- A threaded seat for a screw plug on a radiator's header pipe. On top of the upper pipe it lets air out during filling; under the lower pipe it lets the last oil out.
- Pipe: steel, 88.9 mm outside, 3.2 mm wall, with an 18.2 mm hole at its highest or lowest line.
- Plug: M12 x 1.5, 12 mm long under a 17 mm collar, sealed by a copper ring 15.5 x 12.2 x 1.5 mm.
- Room: a flange's face lies 35 mm from the hole's axis, along the pipe.
- Oil pressure reaches 45 kPa.
- No air or oil may be trapped behind the seat's inner end.
- Outdoors, -45 to +40 °C; 1200 a year.

A 3.2 mm pipe wall holds only two turns of M12 x 1.5, and its curve gives a flat ring no seat. The boss adds both. It is turned from S235 bar, welded to the pipe and painted with the radiator.

An 18 mm spigot centres it in the hole. The spigot is 3.2 mm long, as thick as the wall, so it does not stand into the pipe and hold back air or oil.

The 24 mm body rests on the pipe's crown. At its sides the pipe falls away by 1.7 mm, which gives the weld a groove. The body is 12 mm high, so the sealing face stands clear of the bead. Under its ring the plug reaches 12 - 1.5 = 10.5 mm into the 15.2 mm thread, all of it engaged, and ends short of the pipe.

The sealing face is cut after tapping, which removes the burr under the copper ring.

The part in OpenSCAD (millimetres):

```openscad
// Vent boss.

$fn = 96;

HEADER_T = 3.2;
VENT_SPIGOT = 18;
VENT_BOSS_D = 24;
VENT_BOSS_H = 12;
VENT_D = 12;
edge = 0.5;  // chamfer at both ends

// Half section (r, z), turned about z
rotate_extrude()
    polygon([
        [VENT_D / 2, -HEADER_T],
        [VENT_SPIGOT / 2 - edge, -HEADER_T],
        [VENT_SPIGOT / 2, -HEADER_T + edge],
        [VENT_SPIGOT / 2, 0],
        [VENT_BOSS_D / 2, 0],
        [VENT_BOSS_D / 2, VENT_BOSS_H - edge],
        [VENT_BOSS_D / 2 - edge, VENT_BOSS_H],
        [VENT_D / 2, VENT_BOSS_H]
    ]);
```
